A robot's base is open underneath, so that its first motor can be fitted from below, and the opening needs a removable, splash-tight closure that stays clear of the floor. Taking the base's vertical axis as datum, with x forward, the opening is a 160 mm circle joined to a rectangle from x = -133 to -33 mm, 86 wide; round it runs a flat seat, 12 mm above the floor, within a 182 mm circle and a 108 mm wide strip that may be covered back to x = -145. M4 threads wait on a 171 mm circle at 0°, 60°, 120°, 240° and 300°, and at (-110, ±47) and (-139, ±25); a 1 mm rubber gasket lies between, nothing rests on the piece, and 300 a year are needed.

Nothing loads this piece except its gasket, so flat sheet is enough: 2 mm DC01 steel, laser cut, deburred and zinc plated against damp from the floor.

The outline is a 180 mm circle joined to a rectangle 104 mm wide that ends at x = -144. It drops into the seat with 1 to 2 mm of play and overlaps the opening by 9 to 11 mm all round, which gives the gasket its width.

Between neighbouring screws the plate spans at most 85.5 mm. The nine holes are 4.5 mm, and on the round part they leave 2.25 mm to the plate's edge.

With the gasket squeezed to 0.8 mm, the underside lies 12 - 0.8 - 2 = 9.2 mm above the floor. Button heads, 2.2 mm high, still clear it by 7 mm, so the base stands on its foot alone.

The model, in OpenSCAD:

```openscad
// Bottom plate.

$fn = 96;

CLEARANCE_4 = 4.5;
HATCH_R = 80;
HATCH_HALF = 43;
BOTTOM_T = 2;

function at_angles(d, angles, x = 0, y = 0) =
    [for (a = angles) [x + d / 2 * cos(a), y + d / 2 * sin(a)]];

HATCH_SCREWS = concat(
    at_angles(171, [0, 60, 120, 240, 300]),
    [[-110, -47], [-110, 47], [-139, -25], [-139, 25]]
);

module rectangle_rounded(width, height, r) {
    offset(r = r)
        square([width - 2 * r, height - 2 * r], center = true);
}

module sheet() {
    linear_extrude(height = BOTTOM_T)
        difference() {
            union() {
                circle(r = HATCH_R + 10, $fn = 360);
                translate([-97, 0])
                    rectangle_rounded(94, 2 * HATCH_HALF + 18, 6);
            }
            for (p = HATCH_SCREWS)
                translate(p)
                    circle(d = CLEARANCE_4);
        }
}

sheet();
```
